A robot's wrist housing swings about 105° on the tip of its forearm, and this is the axle. Positions count from the forearm's middle plane. Two taper roller bearings of 25 mm bore sit at 9 to 24 mm on either side. The right cheek has a 26 H7 hole from 38 to 48 mm, then a recess 40 mm across and 13 mm deep under a cap; only the middle 32 mm is free to its full depth. In the left cheek a sleeve of 25.03 mm bore reaches to 42.5 mm and ends in a 6 mm wall, through which an M10 × 25 screw pulls everything together with up to 50 kN. The axle must be held from the right with a common socket meanwhile. Each cheek loads it with up to 1.8 kN. Grease surrounds it; 200 a year.

Bending is greatest at the bearings: 1800 N × 26.5 mm, from cheek to bearing middle, on a 25 mm round gives 31 MPa. The screw's pull adds 50,000 N / 412 mm² = 121 beside the threaded hole. Quenched and tempered 42CrMo4 carries that easily and takes ground fits well. The shaft is turned, ground on its seats and blackened.

- The bearing length is 25.01 mm, light enough for the screw to draw an inner ring along it.
- Under the head, a land of 26.035 mm, 9.5 mm long, presses into the right cheek. Being larger, it starts to bite only when the rest has passed through.
- A 36 mm collar stops the shaft against the cheek. A 19 mm hexagon on it takes the socket; collar and hexagon together are 9 mm high and fit under the cap.
- The far end stops 1 mm short of the sleeve's wall, so the screw clamps the bearings, not the shaft. Its M10 thread is 22 mm deep.

CAD program (CadQuery, mm):

```python
"""Wrist shaft: the collar's underside is z = 0, 48 mm to the right of the forearm's middle plane; the shaft points to -z, which is left."""

import math
import cadquery as cq

LEAD = 0.5  # lead-in chamfers
POINT = 140
PITCH = 1.5  # M10

TAPER_BORE = 25

CHEEK_Y = (50, 62)
CHEEK_INNER = 38
WRIST_SINK = 13  # for the heads of the shaft and of its screw
CHEEK_FLOOR = CHEEK_Y[1] - 1 - WRIST_SINK
SHAFT_SEAT = (26, CHEEK_FLOOR - CHEEK_INNER)  # in the right cheek: diameter, depth
SHAFT_D = TAPER_BORE + 0.01  # k5, ground: light enough for the screw to draw an inner ring along
CHEEK_PRESS = 0.035  # s6 in H7
SHAFT_LAND = SHAFT_SEAT[0] + CHEEK_PRESS
SHAFT_LAND_L = SHAFT_SEAT[1] - 0.5
SHAFT_HEAD, SHAFT_HEX = (36, 3), (22, 19, 6)  # its collar; its hexagon: over corners, across flats, height
SLEEVE_END = 6
SHAFT_END, SHAFT_TOP = SLEEVE_END + 0.5 - 2 * CHEEK_FLOOR, SHAFT_HEAD[1] + SHAFT_HEX[2]
SHAFT_PROFILE = [
    (0, SHAFT_END),
    (SHAFT_D / 2 - 1, SHAFT_END),
    (SHAFT_D / 2, SHAFT_END + 2),
    (SHAFT_D / 2, -SHAFT_LAND_L),
    (SHAFT_LAND / 2, LEAD - SHAFT_LAND_L),
    (SHAFT_LAND / 2, 0),
    (SHAFT_HEAD[0] / 2, 0),
    (SHAFT_HEAD[0] / 2, SHAFT_HEAD[1] - LEAD),
    (SHAFT_HEAD[0] / 2 - LEAD, SHAFT_HEAD[1]),
    (SHAFT_HEX[0] / 2, SHAFT_HEAD[1]),
    (SHAFT_HEX[0] / 2, SHAFT_TOP - 1),
    (SHAFT_HEX[0] / 2 - 1, SHAFT_TOP),
    (0, SHAFT_TOP),
]
SHAFT_THREAD = (10, 22)  # diameter, depth of the thread

shaft = cq.Workplane("XZ").polyline(SHAFT_PROFILE).close().revolve(360, (0, 0), (0, 1))

# The hexagon's flats, square to x and every 60 degrees on
flats = (
    cq.Workplane("XY", origin=(0, 0, SHAFT_HEAD[1]))
    .circle(SHAFT_HEAD[0] / 2)
    .polygon(6, SHAFT_HEX[1], circumscribed=True)
    .extrude(SHAFT_HEX[2])
)

# The tapped hole in the shaft's end, with its core drilled deeper
thread_r, core_r = SHAFT_THREAD[0] / 2, (SHAFT_THREAD[0] - PITCH) / 2
thread_end = SHAFT_END + SHAFT_THREAD[1]
core_end = thread_end + 3 * PITCH  # to the end of the full diameter
thread = (
    cq.Workplane("XZ")
    .polyline([
        (0, SHAFT_END - 2),
        (thread_r, SHAFT_END - 2),
        (thread_r, thread_end),
        (core_r, thread_end),
        (core_r, core_end),
        (0, core_end + core_r / math.tan(math.radians(POINT / 2))),
    ])
    .close()
    .revolve(360, (0, 0), (0, 1))
)

result = shaft.cut(flats).cut(thread)
```
